An open-topped cargo box on an outdoor robot needs clear front and rear walls, so that the load can be seen. Datum: the middle of the wall's foot, on the tray's rim.

- The side walls' inner faces are 624 mm apart, and their tops 320 mm above the rim; corners are bonded.
- The foot is taped and screwed to an aluminium angle, 560 mm long and 20 mm high, with M4 screws under 9 mm washers at 87 and 261 mm each side of the middle, 11 mm up.
- A clear flange is bonded inside the top edge.
- The main load is lashed down. A loose 5 kg parcel can push with 35 N in a hard stop.
- Sun and rain, -10 to 40 °C.
- 60 a year, without moulds.

A flat pane is enough: 624 × 320 mm, to fit between the side walls and finish level with them. It is 4 mm acrylic. If 35 N pushes 150 mm above the screws, the bending stress is only about 3 MPa even without help from the corners.

Polycarbonate would take harder knocks, but a laser chars its edges. Acrylic leaves the laser with clear, polished edges that need no polishing. The cut leaves heat stress in them, though, and adhesive would craze them, so the pane is annealed at 80 °C for two hours and cooled slowly before the corners and the flange are bonded.

Acrylic grows about three times as much as the aluminium angle. Over 30 K the outer screws, 261 mm from the middle, shift by 0.4 mm. The four holes are therefore 6 mm for M4 screws, which leaves 1 mm all round and keeps the screws from cracking the pane. The 9 mm washers still cover the holes.

The model, in build123d:

```python
"""Box end."""

from functools import cache
from build123d import *

LEFT = (0, -1, 0)
CUT = Mode.SUBTRACT
HANGING = (Align.CENTER, Align.CENTER, Align.MAX)
SHEET = 1.5
BOX_Y = 316
BOX_H = 320
PANE = 4
ANGLE_HOLE = 11
PANE_HOLE = 6
SIDE_ANGLE_L, END_ANGLE_L = 1000, 560


def seats(way, points):
    """Where screws bear: planes whose z points out of the work, toward the head."""
    return [Plane(point, z_dir=way) for point in points]


def sunk(planes, depth):
    return [plane.offset(-depth) for plane in planes]


def holes(planes, d, depth=SHEET, under=0):
    with Locations(*sunk(planes, under)):
        Cylinder(d / 2, depth, align=HANGING, mode=CUT)


PANE_SCREW_X = {SIDE_ANGLE_L: [190 * (k - 2.5) for k in range(6)], END_ANGLE_L: [174 * (k - 1.5) for k in range(4)]}


def pane_screws(angle):
    """On the outside of a pane whose inner face is y = 0."""
    return seats(LEFT, [(x, -PANE, ANGLE_HOLE) for x in PANE_SCREW_X[angle]])


def pane(length, angle):
    with BuildPart() as part:
        with BuildSketch(Plane.XZ):
            Rectangle(length, BOX_H, align=(Align.CENTER, Align.MIN))
        extrude(amount=PANE)
        holes(pane_screws(angle), PANE_HOLE, PANE)
    return part.part


@cache
def make_box_end():
    return pane(2 * (BOX_Y - PANE), END_ANGLE_L)


result = make_box_end()
```
